Each arm of a folding drone clicks into place at both ends of its swing. A plastic ring turns with the arm, and its two sprung teeth ride on this fixed part.

From the hinge axis:
- The teeth are opposite each other, from 4.05 to 5.2 mm radius. Each has a 0.4 mm wide tip and 45° flanks, presses with up to 3.2 N, and should sink 0.3 mm with the arm open and at least 0.1 mm with it folded.
- Front arms swing 109.3°, rear arms 112.3°. One part must serve both.
- The seat is a round recess of 11.0 mm. Two 1.1 mm pegs stand 2.9 mm out, opposite each other, on a line 55.5° round from the open arm's teeth, the way the arm folds.
- A 1.7 mm screw passes through the centre and clamps the part under a 4.4 mm post.
- Holding torque with the arm open: 40 mN·m.

Dust and damp grass are normal. The yearly need is 240,000.

Plastic teeth drag over the same edges at every fold, so the track is stainless steel 304, which won't rust in damp grass. A flat part at 240,000 a year is a stamping; tumbling then rounds the edges that the teeth ride on.

The disc is 10.8 mm across, 0.1 mm clear of its recess all round. A tooth with a 0.4 mm tip and 45° flanks sinks 0.3 mm into a notch 0.4 + 2 × 0.3 = 1.0 mm wide. At 0.4 mm thick, the plate leaves 0.1 mm under the tip.

Four notches, open at the rim, give both teeth a place at each end. Each tooth's two are 111° apart, between the two swings, so an open arm's teeth sit centred, and a folded arm's are within 2° of the notch's centre. There they sink about half as deep, which is enough in a bag.

Two 1.2 mm holes on the pegs take the torque, 40 / 5.8 = 7 N each, so the screw only has to clamp.

The model, in build123d:

```python
"""Detent plate. The track of the ring's teeth, with notches for both ends of the swing. The hinge screw clamps it under the post."""

import math
from collections import namedtuple
from build123d import *

Screw = namedtuple("Screw", "d pilot clear well boss")
SHELL_SCREW = Screw(1.7, 1.35, 1.9, 3.6, 3.8)
TOOTH_TIP = 0.4
TOOTH_LIFT = 0.3
PLATE_D, PLATE_THICK, NOTCH_SWING, NOTCH_FROM, PEG_D, PEG_AT = 10.8, 0.4, 111, 4.05, 1.2, 2.9
NOTCH_WIDE, NOTCHES = TOOTH_TIP + 2 * TOOTH_LIFT, [end + side * NOTCH_SWING / 2 for end in (0, 180) for side in (1, -1)]


def pair(*spots):
    """Each spot, and its mirror image on the left."""
    return [(side * x, y) for x, y in spots for side in (1, -1)]


def discs(d, *spots):
    with BuildSketch() as sketch:
        with Locations(*spots or [(0, 0)]):
            Circle(d / 2)
    return sketch.sketch


def polar(r, angle, about=(0, 0)):
    return (about[0] + r * math.cos(math.radians(angle)), about[1] + r * math.sin(math.radians(angle)))


with BuildPart() as part:
    with BuildSketch():
        Circle(PLATE_D / 2)
        for angle in NOTCHES:
            with Locations(polar(PLATE_D / 2, angle)):
                SlotCenterToCenter(PLATE_D - 2 * NOTCH_FROM, NOTCH_WIDE, rotation=angle, mode=Mode.SUBTRACT)
        add([discs(SHELL_SCREW.clear), discs(PEG_D, *pair((PEG_AT, 0)))], mode=Mode.SUBTRACT)
    extrude(amount=PLATE_THICK)

result = part.part
```
